- Lies on the outboard face of a drone wing's plywood root rib. It ties the wing's tubes to the lock that holds the wing's angle.
- Positions are (back from the leading edge, up from the chord plane), in mm. The wing here has a 293 mm chord, is 37 mm deep, and has a 1.05 mm skin.
- Main spar: 20 mm round at (70, 7.5). Rear spar: 10 mm at (170, 5.5).
- Joiner sleeve: 25 mm at (95.5, 12.1).
- Torque tube: 50 x 20 mm, 3 mm corners, at (136.5, 8.3).
- Lock nose: 14 x 12 mm, 3 mm corners, at (198, 8.4).
- Connector: body 32 x 15 mm, 4 mm corners, at (35, 4.5), with an M2 screw 19.5 mm to either side.
- Load: the rotors twist the wing by 30.5 N m, held between joiner and lock.
- Two per aircraft, 400 a year.

Joiner and lock stand 102.5 mm apart, so 30.5 N m puts about 300 N on the lock. The plate has to bring that to the torque tube past a row of large holes.

The worst section is at the rear edge of the tube's hole, 36 mm from the lock. The moment there is 10.8 N m. The hole sits low in the plate and leaves about 6 mm of metal above it and 2.5 mm below, which at 2 mm thick gives about 115 mm³, or 95 MPa. 7075-T6 carries that about five times over. The thickness is set as much by the connector, since 2 mm gives an M2 thread five turns.

The plate runs from 11 to 210 mm behind the leading edge, just far enough to take in the connector's front screw and the lock. Holes for tubes and lock are 0.2 mm over size for glue. Only about 3 mm of metal remains between spar and sleeve, so there are no lightening holes. It is laser-cut flat, then tapped.

The part in CadQuery (millimetres):

```python
"""Root link."""

import math
import cadquery as cq

GLUE = 0.2  # bond line between a skin and what it covers
PLY_THICK = 4
WING_FOIL = (0.126, 0.036)
STATIONS = (0, 0.005, 0.02, 0.05, 0.1, 0.17, 0.26, 0.37, 0.5, 0.65, 0.82, 1)
SKIN = 1.05
EDGE = 1.3
INCIDENCE, DIHEDRAL = 2.3, 1
ROOT_CHORD, JOINT_CHORD, PANEL = 293, 231, 784
INNER_TAPER = (ROOT_CHORD - JOINT_CHORD) / PANEL
SPAR_AT, SPAR = (70, 7.5), (20, 16.1)  # place; tubes' outside and bore
DRAG_SPAR_AT, DRAG_SPAR = (170, 5.5), (10, 8)
JOINER_AT = (95.5, 12.2)
SLEEVE = (25, 22.1)
TORQUE_AT = (136.5, 8.3)
TORQUE_TUBE = (50, 20, 1, 3)
LINK, LINK_ENDS = 2, (11, 210)  # plates on the ribs that tie spars, sleeve, torque tube, lock and plug together
RIB_GAP, ROOT_MATE = 1, -1  # a lock's pin and block meet in the middle of the gap between two ribs, which takes up the plywood's scatter; that middle at the root
ROOT_LOCK_AT = (198, 8.5)  # the root's pin also holds the wing's incidence against the rotors
LOCK_NOSE = (14, 12, 3)
ROOT_PLUG = (32, 15, 10, 4)
ROOT_PLUG_AT, PLUG_EAR = (35, 4.5), (7, 1.5)  # each half goes in from outside, and its two ears are screwed to the link, sunk in the rib
RIB_BACK = (RIB_GAP + PLY_THICK) / 2  # from the middle of the gap to a rib's


def sin(degrees):
    return math.sin(math.radians(degrees))


def tan(degrees):
    return math.tan(math.radians(degrees))


def halve(short, low, high):
    """The value between low and high at which short(value) stops being true."""
    for _ in range(18):
        low, high = ((low + high) / 2, high) if short((low + high) / 2) else (low, (low + high) / 2)
    return high


def flank_points(chord, foil, side, wall):
    """One side of an aerofoil from nose to tail, wall inside it."""

    def point(f):
        naca = 0.2969 * f ** 0.5 - 0.126 * f - 0.3516 * f ** 2 + 0.2843 * f ** 3 - 0.1036 * f ** 4
        return f * chord, chord * (5 * foil[0] * naca + side * foil[1] * f * (1 - f) * (5 - 2 * f)) + EDGE * f

    def inside(f):
        (y, z), (y1, z1) = point(f), point(f + 1e-5)
        length = math.hypot(y1 - y, z1 - z)
        return y + wall * (z1 - z) / length, z - wall * (y1 - y) / length

    points = [(wall, 0)]
    for f in STATIONS[1:]:
        y = wall + f * (chord - 2 * wall)
        z = inside(halve(lambda g: inside(g)[0] < y, 0, 1))[1]
        points.append((y, side * max(z, 2 * f ** 0.5 * (1 - f) + 0.15 * f)))
    return points


CORE = SKIN + GLUE  # ribs and webs end this far inside the wing's surface
LINK_BACK = (PLY_THICK + LINK) / 2  # from a rib's middle to its link's
LINK_X = ROOT_MATE + RIB_BACK + LINK_BACK


def bore(at, d):
    return cq.Workplane("YZ").moveTo(*at).circle(d / 2).extrude(LINK, both=True)


def opening(at, width, height, corner, play=GLUE):
    return (
        cq.Workplane("YZ")
        .moveTo(*at)
        .rect(width + play, height + play)
        .extrude(LINK, both=True)
        .edges("|X")
        .fillet(corner + play / 2)
    )


def sleeve_at(x):
    return JOINER_AT[0] + x * tan(DIHEDRAL) * sin(INCIDENCE), JOINER_AT[1] - x * tan(DIHEDRAL)


def root_lock_at(x):
    """The root lock lies level, so that its holes fall along the wing."""
    return ROOT_LOCK_AT[0], ROOT_LOCK_AT[1] - (x - ROOT_MATE) * tan(DIHEDRAL)


chord = ROOT_CHORD - INNER_TAPER * (LINK_X + LINK / 2)
upper = flank_points(chord, WING_FOIL, 1, CORE + 0.2)
lower = flank_points(chord, WING_FOIL, -1, CORE + 0.2)
front, rear = LINK_ENDS

link = (
    cq.Workplane("YZ", origin=(-LINK / 2, 0, 0))
    .spline(upper, parameters=[f ** 0.5 for f in STATIONS])
    .lineTo(*lower[-1])
    .spline(lower[::-1], parameters=[1 - f ** 0.5 for f in reversed(STATIONS)])
    .close()
    .extrude(LINK)
    .intersect(cq.Workplane("XY").box(2 * LINK, rear - front, 100).translate((0, (front + rear) / 2, 0)))
)

# spars and sleeve
link = (
    link.cut(bore(SPAR_AT, SPAR[0] + GLUE))
    .cut(bore(DRAG_SPAR_AT, DRAG_SPAR[0] + GLUE))
    .cut(bore(sleeve_at(LINK_X), SLEEVE[0] + GLUE))
)

# torque tube, lock and plug
link = (
    link.cut(opening(TORQUE_AT, *TORQUE_TUBE[:2], TORQUE_TUBE[3]))
    .cut(opening(root_lock_at(LINK_X), *LOCK_NOSE))
    .cut(opening(ROOT_PLUG_AT, *ROOT_PLUG[:2], ROOT_PLUG[3], 2 * GLUE))
)

# screws in the plug's ears
for way in (1, -1):
    link = link.cut(bore((ROOT_PLUG_AT[0] + way * (ROOT_PLUG[0] + PLUG_EAR[0]) / 2, ROOT_PLUG_AT[1]), 2))

result = link
```
